Cartons are gripped between two long arms, one fixed and one sliding, and both should be the same piece. Measure from the centre of the mounting screws.

- Mounting: four M8 screws on a 50 mm square, against a flat support that starts 40 mm in front and runs at least 110 mm behind.
- A rubber pad, 190 long and 85 high, is glued to the face that looks toward the carton, centred 325 mm in front. It needs a flat face.
- Pad force: up to 1,275 N, pushing the arm off its support.
- 82 mm behind, 36 mm above and below, 25 mm guide rods pass through the sliding arm. On the fixed one, M10 screw heads stand there.
- With the sliding arm open, 60 mm remains between its mounting face and the frame. At least 25 mm must stay free for fingers.
- Operators and cartons brush past the ends.
- 120 a year.

The pad's force lifts the arm off the support's front edge, so the arm bends most at the front screws, where the lever is 300 mm: 1,275 × 0.300 = 383 N m. A flat 120 x 6 mm strip would see about 530 MPa and yield, even in S355. With both long edges bent up to 35 mm, the same sheet sees about 105 MPa by beam working, and somewhat more near the holes.

The flanges point away from the carton. At 35 mm they leave 25 mm for fingers when the jaw is open. A height of 120 mm with a 10 mm inside bend radius leaves 88 mm flat, enough for the 85 mm pad. The length is 535 mm, ending 5 mm past the pad in front and 110 mm behind the screws, so the heel bears on the support.

Two 27 mm holes clear guide rods or screw heads, so one piece serves both sides. They cut into the bends and are drilled after bending. The flanges' end corners are rounded to 8 mm.

CAD program (build123d, mm):

```python
"""Jaw. The centre of the mounting screws is at x = 20, y = 0; the front is toward -x, the height runs along y, and the mounting face lies on z = 0."""

import math
from build123d import *

CLEAR = {3: 3.4, 4: 4.5, 5: 5.5, 6: 6.6, 8: 9, 10: 11, 12: 13.5, 16: 18}  # ISO 273 medium, except M16, which has 17.5 there
CORNER_R = 8
JAW_FRONT, JAW_BACK, JAW_H, JAW_FLANGE = -405, 130, 120, 35
JAW_T, JAW_BEND = 6, 10
JAW_SCREWS_X, JAW_SCREWS, ROD_CLEAR = 20, 50, 27
ROD_X, ROD_PITCH = 102, 72
CUT = Mode.SUBTRACT


def grid_of(dx, dy, x=0, y=0):
    return [(x + i * dx / 2, y + j * dy / 2) for i in (-1, 1) for j in (-1, 1)]


def folded(points, t, plane, radius=None):
    """The section of a sheet that is bent at each inner point of its middle line; the inside radius is one thickness unless given."""
    with BuildSketch(plane) as section:
        with BuildLine():
            middle = FilletPolyline(*points, radius=(radius or t) + t / 2)
            offset(middle, t / 2, kind=Kind.ARC)
        make_face()
        for end, before in ((points[0], points[1]), (points[-1], points[-2])):
            with Locations(Location(end, math.degrees(math.atan2(end[1] - before[1], end[0] - before[0])))):
                Rectangle(t, 2 * t, align=(Align.MIN, Align.CENTER), mode=CUT)
    return section.sketch


def channel(*half):
    """The middle line of a symmetric section, from the points of its right half."""
    return [*half, *[(-x, y) for x, y in half[::-1]]]


RODS = [(ROD_X, s * ROD_PITCH / 2) for s in (-1, 1)]
JAW_HOLES = grid_of(JAW_SCREWS, JAW_SCREWS, JAW_SCREWS_X)
JAW_FOLD = channel(((JAW_H - JAW_T) / 2, JAW_FLANGE), ((JAW_H - JAW_T) / 2, JAW_T / 2))

with BuildPart() as p:
    extrude(folded(JAW_FOLD, JAW_T, Plane.YZ.offset(JAW_FRONT), JAW_BEND), JAW_BACK - JAW_FRONT, dir=(1, 0, 0))
    fillet(p.edges().filter_by(Axis.Y).group_by(Axis.Z)[-1], CORNER_R)
    with Locations(*JAW_HOLES):
        Hole(CLEAR[8] / 2)
    with Locations(*RODS):
        Hole(ROD_CLEAR / 2)

result = p.part
```
